Four arms hold a cable-chain tray behind the moving beam of a laser cutter. In a section through the beam, with the datum at the middle of its underside: a flange 10 thick ends at y 152 and has M6 threads at y 125, 44 apart; bellows slide along the flange's upper face as far back as y 156; the tray's flat underside lies 27 above the datum, from y 256 to 386, and is welded to the arms. One arm carries a quarter of 25 kg, and a fitter's hand may add 200 N at the tray's middle; 160 arms are needed a year.

The tray lies higher than the face that the arm bolts to, so a flat strip won't do. Two folds at 45 degrees lift it by 27. The step starts at y 184, which is behind the bellows, and the part ahead of it stays under the flange.

The strip is 80 wide and 6 thick, laser cut and cranked. About 260 N at 196 mm from the screws gives 51 N m, or 132 MPa on the 65 x 6 left beside their holes. S355 leaves a margin for the shaking of a fast gantry.

The front end lies against the flange from y 105 to its edge, so the two M6 screws have metal to clamp on both sides. Their holes are 7.6, because the four arms are first welded to the tray and must then meet eight threads at once. The rear end supports the tray to y 376, nearly its full width.

The part in CadQuery (millimetres):

```python
"""Tray arm."""

import math

import cadquery as cq


def both(half, middle=0):
    return (middle - half, middle + half)


def grid(first, second):
    return [(a, b) for a in first for b in second]


WIDE = {4: 5.2, 5: 6.6, 6: 7.6, 8: 10.5, 10: 13}  # in folded and welded pieces
RAIL_SEAT = 725
PLATE_TOP = 60
END_Z = RAIL_SEAT + PLATE_TOP
COVER_T = 2
PEDESTAL_L = 155
SEAT_PLATE = (148, 216, 15)
BEAM_Y = 636
BEAM_Z = END_Z + PEDESTAL_L + SEAT_PLATE[2]
TRAY_ARM_W = 80
TRAY_ARM_T = 6
TRAY_ARM_SCREWS = grid(both(22), [125])
TRAY_Z = 984
X_CHAIN_Y = 957

rise, reach = TRAY_Z - COVER_T - BEAM_Z, X_CHAIN_Y - BEAM_Y

# The section of the folded sheet: two 45 degree bends, the metal lies below the top points
top = [(reach + 55, rise), (reach - 110, rise), (reach - 110 - rise, 0), (105, 0)]
shift = TRAY_ARM_T * math.tan(math.radians(22.5))
under = [(y + dy, z - TRAY_ARM_T) for (y, z), dy in zip(top, (0, shift, shift, 0))]

arm = cq.Workplane("YZ").polyline(top + under[::-1]).close().extrude(TRAY_ARM_W / 2, both=True)

# The inside radius of each bend is the sheet thickness
for (y, z), radius in [
    (top[1], 2 * TRAY_ARM_T),
    (under[1], TRAY_ARM_T),
    (top[2], TRAY_ARM_T),
    (under[2], 2 * TRAY_ARM_T),
]:
    arm = arm.edges("|X").edges(cq.selectors.NearestToPointSelector((0, y, z))).fillet(radius)

result = (
    arm.copyWorkplane(cq.Workplane("XY"))
    .pushPoints(TRAY_ARM_SCREWS)
    .hole(WIDE[6], TRAY_ARM_T)
)
```
